- Job: carries a swivel caster under a pallet truck and swings with it, so that the drive wheel keeps its grip on uneven floors.
- Datum: the caster's swivel axis, at the top of its mounting plate.
- Below: the caster's plate, 108 x 136 and 8 thick, with M10 x 20 bolts at 80 across and 105 along.
- Above, on the axis: a 36 mm steel post with an M8 thread in its foot, and round it a spring of 60 mm outside diameter.
- Ahead: a 30 mm square steel pivot bar, 79 long. Its near face is 250 from the axis, its pivot 265 away and 10 above the datum.
- Load: 7 kN on the wheel, which trails by 32 mm, held down by the post.
- 300 are needed a year, for indoor use.

Wheel and post nearly face each other, so the arm bends little. The trail leaves 7 kN × 32 / 265 = 0.85 kN at the pivot. At the near row of bolt holes, 212 mm from the pivot, that is 180 N m on a section 92 mm wide net, or 52 MPa in 15 mm plate.

The threads decide the thickness instead. The bolts pass 8 mm of caster plate and find 12 mm of thread in the arm, so no nuts are needed.

I cut it from S355 by laser, 112 mm wide over the caster. It narrows to 67 at the pivot bar, which leaves 6 mm of bar at each end for the weld. The post's M8 screw comes from below and is countersunk, because the caster's plate lies flat against that face.

The model, in CadQuery:

```python
"""Caster arm. The caster is bolted under its origin."""

import cadquery as cq

CASTER_Y = -95
CASTER_HOLES = (80, 105)
CASTER_ARM_T = 15
CASTER_PIVOT = (170, 185)
KNUCKLE = 30
KNUCKLE_L = 79

root = CASTER_PIVOT[0] - KNUCKLE / 2 - CASTER_Y
# A whole outline from its right half, which runs upward.
half = [(56, -68), (56, 68), (KNUCKLE_L / 2 - 6, root)]

arm = (
    cq.Workplane("XY")
    .polyline(half + [(-x, y) for x, y in reversed(half)])
    .close()
    .extrude(CASTER_ARM_T)
)
arm = arm.edges("|Z").edges(">>Y[1]").fillet(30)
arm = arm.edges("|Z and <Y").fillet(10)

arm = (
    arm.faces("<Z")
    .workplane(origin=(0, 0, 0))
    .rarray(*CASTER_HOLES, 2, 2)
    .hole(10)
)

# Through hole for an ISO 10642 screw of thread d
d = 8
arm = (
    arm.faces("<Z")
    .workplane(origin=(0, 0, 0))
    .cskHole(1.1 * d, 2.26 * d, 90)
)

result = arm
```
